A toothed belt lifts the ram of a stone machine. Design the piece that ties one run of the belt to the ram.

- Datum: x = 0 midway between the two belt runs, y = 0 on the ram's back face with y running backward, z along the belt.
- The ram is aluminium, 25 mm thick, and can be reached from its front.
- The belt is 32 mm wide, from y = 58 to y = 90. Its smooth back faces outward at x = 32.9, and its teeth point inward from x = 30.9.
- A grooved steel plate, 100 mm tall, takes the teeth. It fills x from 18.9 to 30.9 and y from 32 to 92, and must be drawn against your part.
- The fixed plate behind is at y = 101. On it sits a proximity switch, x from 41 to 55, reaching forward to y = 87. It senses any metal within 4 mm, and your part must trigger it.
- Belt pull: 2300 N, up or down.
- Yearly quantity 30, one per machine.

The belt's middle is 74 mm behind the ram, so its pull tries to tip the block: 2300 x 0.074 = 170 N m. I make it 100 mm tall, like the grooved plate, and bolt it from the ram's front with two M8 screws 60 mm apart. The far screw works 80 mm from the tipping edge and takes about 2.1 kN.

The block is 32 mm wide and 92 mm deep, in 6061. It is sawn from bar, and its steps are milled. One step is 2 mm deep and takes the belt's thickness. In front of that step, 10 mm of the block's side touches the grooved plate directly and acts as a heel. Three M6 clamp screws pass between heel and belt at y = 50, so tightening them squeezes the belt. The grooves carry the pull.

A second step, at the rear corner, clears the switch. The block ends at y = 85 there, 2 mm from the switch's face, so it triggers the switch itself and needs no flag.

CAD program (FreeCAD, mm):

```python
"""Belt block. The ram's back face, y = 0 in the brief, lies at y = -278 here, and the block's middle at z = 1570; x is the brief's."""

import math
import FreeCAD as App
import Part
from FreeCAD import Vector

RIGHT = Vector(1, 0, 0)
FRONT = Vector(0, -1, 0)
G18, G14, G38, G12 = 9.73, 13.16, 16.66, 20.96  # pipe threads, ISO 228
PITCH = {3: 0.5, 4: 0.7, 5: 0.8, 6: 1, 8: 1.25, 10: 1.5, 12: 1.75, 20: 2.5, G18: 0.907, G14: 1.337, G38: 1.337, G12: 1.814}
TAP_DRILL = {3: 2.5, 4: 3.3, 5: 4.2, 6: 5, 8: 6.8, 10: 8.5, 12: 10.2, 20: 17.5, G18: 8.8, G14: 11.8, G38: 15.25}
CLEARANCE = {3: 3.4, 4: 4.5, 5: 5.5, 6: 6.6, 8: 9, 10: 11}
COUNTERBORE = {4: 8, 5: 9.5, 6: 11, 8: 14.5, 10: 18}
GUIDE_H = 40
PAD_T = 12
SWITCH_H = 14
SWITCH_GAP = 2
FLAG_H = SWITCH_H + SWITCH_GAP
GIRDER_Y = (-100, 50)
X_RAIL_Y = GIRDER_Y[0] - PAD_T
SLIDE_T = 25
CARRIAGE_BACK = X_RAIL_Y - GUIDE_H
CARRIAGE_FACE = CARRIAGE_BACK - SLIDE_T
RISER_T = 63
RAIL_SEAT_D = 2
RISER_FACE = CARRIAGE_FACE - RISER_T
Z_RAIL_Y = RISER_FACE - GUIDE_H
RAM_BACK = Z_RAIL_Y + RAIL_SEAT_D
RAM_FACE = RAM_BACK - SLIDE_T
PULLEY_D = 61.8
BELT_T = 2
BELT_Y = -204
GRIP_Z = 1570
GRIP_L = 100
GRIP_X = (PULLEY_D / 2 + BELT_T, PULLEY_D / 2 + 32)
GRIP_Y = (BELT_Y - 42, BELT_Y + 18)
GRIP_HEEL_Y = GRIP_Y[0] + 10
Z_SWITCH_X = 48
RELIEF_X, RELIEF_Y = Z_SWITCH_X - SWITCH_H / 2 - SWITCH_GAP, CARRIAGE_FACE - FLAG_H


def span(size, middle=0):
    return middle - size / 2, middle + size / 2


def tan(degrees):
    return math.tan(math.radians(degrees))


def seats(way, points):
    """Where screw heads bear; way points out of the work."""
    return [(Vector(*p), way) for p in points]


def drill(places, d, depth, start=0):
    return [Part.makeCylinder(d / 2, depth, p - way * start, way * -1) for p, way in places]


def clear(places, m, grip, sunk=0):
    """Clearance holes, counterbored by sunk."""
    holes = drill(places, CLEARANCE[m], grip)
    if sunk:
        holes += drill(places, COUNTERBORE[m], sunk, -sunk)
    return holes


def tap(places, m, start, depth):
    """Blind tapped holes, drilled three pitches deeper; they begin start under the seats."""
    core, extra = TAP_DRILL[m], 3 * PITCH[m]
    holes = drill(places, m, depth, start)
    holes += drill(places, core, extra, start + depth)
    for p, way in places:
        holes.append(Part.makeCone(core / 2, 0, core / 2 / tan(59), p - way * (start + depth + extra), way * -1))
    return holes


GRIP_BLOCK_SCREWS = seats(FRONT, [(48, RAM_FACE, z) for z in span(60, GRIP_Z)])
GRIP_SCREWS = seats(RIGHT, [(GRIP_X[1], BELT_Y - 24, GRIP_Z + z) for z in (-20, 0, 20)])

relief = [(GRIP_X[1], RELIEF_Y), (RELIEF_X, RELIEF_Y), (RELIEF_X, GRIP_Y[1])]  # passes over the home switch
heel = [(GRIP_X[0], GRIP_HEEL_Y), (PULLEY_D / 2, GRIP_HEEL_Y), (PULLEY_D / 2, RAM_BACK)]
corners = [(GRIP_X[1], RAM_BACK), *relief, (GRIP_X[0], GRIP_Y[1]), *heel]
points = [Vector(x, y, GRIP_Z - GRIP_L / 2) for x, y in corners]
block = Part.Face(Part.makePolygon(points + points[:1])).extrude(Vector(0, 0, GRIP_L))
block = block.cut(clear(GRIP_SCREWS, 6, 40))
block = block.cut(tap(GRIP_BLOCK_SCREWS, 8, SLIDE_T, 18))

result = block
Part.show(result)
```
